Design the top and bottom edge member of a solar module's frame, 1134 mm long and 30 mm high. Measure y inward from its outer face and z back from its front.

- It holds a pane 4.5 mm thick whose edge is at y = 3 and front at z = 3.5, bedded in silicone.
- Clamps reach to y = 10 on the front. Live wires begin at y = 14.5; leave them uncovered.
- It meets the side members in flush 45° corners. They should share its section, and take M8 bolts at y = 22 with 16 mm washers.
- An angle piece joins each corner. Its leg fills y = 1.3 to 11.7 and z = 10.2 to 27.8, and its teeth stand 0.2 mm prouder. A notch 1.5 mm deep, 28.3 mm from the corner, faces inward for locking.

Wind puts 770 N on the pane's edge, peaking at mid-length. Snow presses the other way and is partly carried elsewhere; its share here is to be tested. Rain and frost for 25 years; one million a year.

A constant section with a groove and a hollow, a million times a year, is an extrusion. I choose 6061-T6, anodised against weather, and mitre the ends.

The groove is 5.5 mm wide, which leaves 0.5 mm of silicone on each face of the pane. The lip covers 11 mm, past the clamps but short of the wires. Behind the groove a 10.4 x 18 mm chamber with 1.3 mm side walls takes the angle piece. The rear flange is 30 mm wide, so that a washer at y = 22 finds its seat on the side members.

The 3 mm lip and 2 mm flange carry most of the bending. The moment is 770 x 1.134 / 6 = 146 N·m; over 1155 mm³ that is 126 MPa, against a yield of about 240.

Near each end, two 8 x 4 mm slots drain the chamber and the gutter beside it. They lie 60 mm from the corner, where bending is low. A dimple 1.5 mm deep, pressed in at assembly, locks into the notch. The mitres' sharp tips are cut off.

CAD program (build123d, mm):

```python
"""Short rail."""

from build123d import *

WIDTH = 1134
DEPTH = 30
GLASS_T = 3.2
FILM_T = 0.5
BACKSHEET_T = 0.3
LIP = 11  # stands clear of the stock cells, so as not to shade them
WALL, LIP_T, SHELF, SHELF_T, FLANGE, FLANGE_T = 1.3, 3, 13, 1.5, 30, 2
EDGE_R, CORNER_BREAK, BOND = 0.4, 0.8, 0.5
SLOT_L, SLOT_W, SLOT_SPANS, SLOT_IN = 14, 9, (990, 1150), 22  # M8 bolts into two cross rails, at either span
EARTH_D, EARTH_SPAN = 5, 200  # for an M4 earth screw and toothed washer
DRAIN_L, DRAIN_W, DRAIN_END, DRAIN_IN = 8, 4, 60, (6.5, 15.5)  # from the chamber, and from the gutter inside it
STAKE_X, STAKE_R, STAKE_H = 27, 3.5, 1.5  # a dimple of the rail in a notch of each leg
Z_GLASS = LIP_T + BOND
Z_FUSED = Z_GLASS + GLASS_T + FILM_T  # where the two films meet, in the middle of the cells
Z_BACKSHEET = Z_FUSED + FILM_T
Z_BACK = Z_BACKSHEET + BACKSHEET_T
Z_SHELF = Z_BACK + BOND
Z_CHAMBER = Z_SHELF + SHELF_T
CHAMBER_H = DEPTH - FLANGE_T - Z_CHAMBER
BASE = (Align.CENTER, Align.CENTER, Align.MIN)
RAIL_OUTLINE = [(0, 0), (LIP, 0), (LIP, LIP_T), (WALL, LIP_T), (WALL, Z_SHELF), (SHELF, Z_SHELF), (SHELF, DEPTH - FLANGE_T),
                (FLANGE, DEPTH - FLANGE_T), (FLANGE, DEPTH), (0, DEPTH)]
RAIL_CHAMBER = [(WALL, Z_CHAMBER), (SHELF - WALL, Z_CHAMBER), (SHELF - WALL, DEPTH - FLANGE_T), (WALL, DEPTH - FLANGE_T)]
SLOTS = [(i * span / 2, SLOT_IN) for span in SLOT_SPANS for i in (-1, 1)]
EARTH_HOLES = [(i * EARTH_SPAN / 2, SLOT_IN) for i in (-1, 1)]


def drains(length):
    return [(i * (length / 2 - DRAIN_END), y) for i in (-1, 1) for y in DRAIN_IN]


length = WIDTH
mounts = False
staked = True

with BuildPart() as bar:
    with BuildSketch(Plane.YZ) as profile:
        Polygon(*RAIL_OUTLINE, align=None)
        Polygon(*RAIL_CHAMBER, align=None, mode=Mode.SUBTRACT)
        fillet(profile.vertices(), EDGE_R)
    extrude(amount=length / 2, both=True)
    for end in (-1, 1):
        split(bisect_by=Plane((end * length / 2, 0, 0), z_dir=(-end, -1, 0)))
        split(bisect_by=Plane((end * (length / 2 - CORNER_BREAK), 0, 0), z_dir=(-end, 1, 0)))
        for y, mode in [(SHELF - WALL, Mode.ADD), (SHELF, Mode.SUBTRACT)] if staked else []:
            with Locations(Location((end * (length / 2 - WALL - STAKE_X), y, Z_CHAMBER + CHAMBER_H / 2), (90, 0, 0))):
                Cone(STAKE_R, STAKE_R - STAKE_H, STAKE_H, align=BASE, mode=mode)
    with BuildSketch(Plane.XY.offset(DEPTH)):
        with Locations(*drains(length)):
            SlotOverall(DRAIN_L, DRAIN_W)
        if mounts:
            with Locations(*SLOTS):
                SlotOverall(SLOT_L, SLOT_W)
            with Locations(*EARTH_HOLES):
                Circle(EARTH_D / 2)
    extrude(amount=-FLANGE_T, mode=Mode.SUBTRACT)

result = bar.part
```
